Each of a massage chair's two shin rests has a plywood board whose underside shows when the rest is swung up, and this piece covers the wood. The boards are mirror images, 497 mm long, 150 mm wide at the heel and 157 mm at the knee, with lower edges rounded to 6 mm. From the middle of the heel end, four 8 mm screw holes lie at 85 mm (16 mm towards the chair's middle), 87 mm (14 mm outward), 170 mm (6 mm inward) and 452 mm (24 mm inward). Brackets clamp there. A leathercloth cover wraps 19 mm in from the edge and is stapled 11 mm in. Chairs made a year: 3,000, so 6,000 pieces.

Left and right boards mirror each other, but a cloth that looks alike on both faces can simply be turned over. One steel-rule die then serves all 6,000 pieces, and there are no handed parts to mix up.

The cloth is 0.5 mm thick, thin enough for the brackets to clamp through it. The die cuts the outline and all four 8 mm holes together. The holes are skewed to the centre line, so they also show at once if a piece lies wrong side up.

The outline stays 6.2 mm inside the board's edge, about 484 mm long, and ends where the rounded edge runs into the flat. The cover overlaps it by 13 mm and hides its raw edge. The staples pass through both layers about 5 mm inside the cloth's edge, so the backing needs no hem.

The model, in CadQuery:

```python
"""Shin backing, board side up: the knee lies towards -x, the chair's middle towards +y.

The origin is 0.8 mm beyond the middle of the board's heel end, level with the underside of the cover's lap.
"""

from math import cos, radians, sin
import cadquery as cq

TUBE = 20
PLAY = 0.3
SPINE_LEAN, STRUT_LEAN = 25, 13.5
REAR_BOW = 205
PIVOT_AT = 773
PIVOT_OFF = 35
SHIN_TOE, SHIN_HEEL, SHIN_IN = 3.5, 62, 4
EAR = 16
BRACKET_SCREW = 25
SHIN_HOLES = 30
HOOK_SCREW = 16
KEEPER_L = 250
SHIN = ((400, 6), (38, 83.5), (418, 0), (38, 84.5))
SHIN_EDGE = (65, 52, 10, 7, 24)
CLOTH = 0.8
BACKING = 0.5
TEE_HOLE = 8
SIDES = (-1, 1)  # outward, towards the chair's middle
lean = radians(SPINE_LEAN + STRUT_LEAN)
shin_drop = PIVOT_AT - (REAR_BOW + TUBE / 2 + EAR)
shin_on_strut = PIVOT_OFF * cos(lean) + shin_drop * sin(lean)
HOOK_AT = -shin_on_strut - TUBE / 2 - PLAY
KEEPER_HOLES = (-HOOK_SCREW, KEEPER_L + HOOK_SCREW)
shin_screws = [(-BRACKET_SCREW, k * SHIN_HOLES / 2) for k in SIDES] + [(HOOK_AT + x, 0) for x in KEEPER_HOLES]


def arc_point(at, heading, radius, turn):
    """Point reached from at after turning left by turn degrees."""
    start, end = radians(heading), radians(heading + turn)
    return (at[0] + radius * (sin(end) - sin(start)), at[1] + radius * (cos(start) - cos(end)))


def outline(rows, inset=0):
    at, heading = (-inset, 0), 90
    face = cq.Workplane("XY", origin=(0, 0, CLOTH)).moveTo(*at)
    for size, turn in rows:
        if turn:
            radius = size - inset * turn / abs(turn)
            middle = arc_point(at, heading, radius, turn / 2)
            at = arc_point(at, heading, radius, turn)
            face = face.threePointArc(middle, at)
        else:
            at = (at[0] + size * cos(radians(heading)), at[1] + size * sin(radians(heading)))
            face = face.lineTo(*at)
        heading += turn
    radius, turn = at[1] / abs(cos(radians(heading))), 270 - heading
    face = face.threePointArc(arc_point(at, heading, radius, turn / 2), arc_point(at, heading, radius, turn))
    return face.mirrorX()


holes = (
    cq.Workplane("XY", origin=(0, 0, CLOTH))
    .pushPoints(shin_screws)
    .circle(TEE_HOLE / 2)
    .extrude(BACKING)
    .translate((-SHIN_HEEL, -SHIN_IN, 0))
    .rotate((0, 0, 0), (0, 0, 1), -SHIN_TOE)
)

result = outline(SHIN, SHIN_EDGE[3]).extrude(BACKING).cut(holes)
```
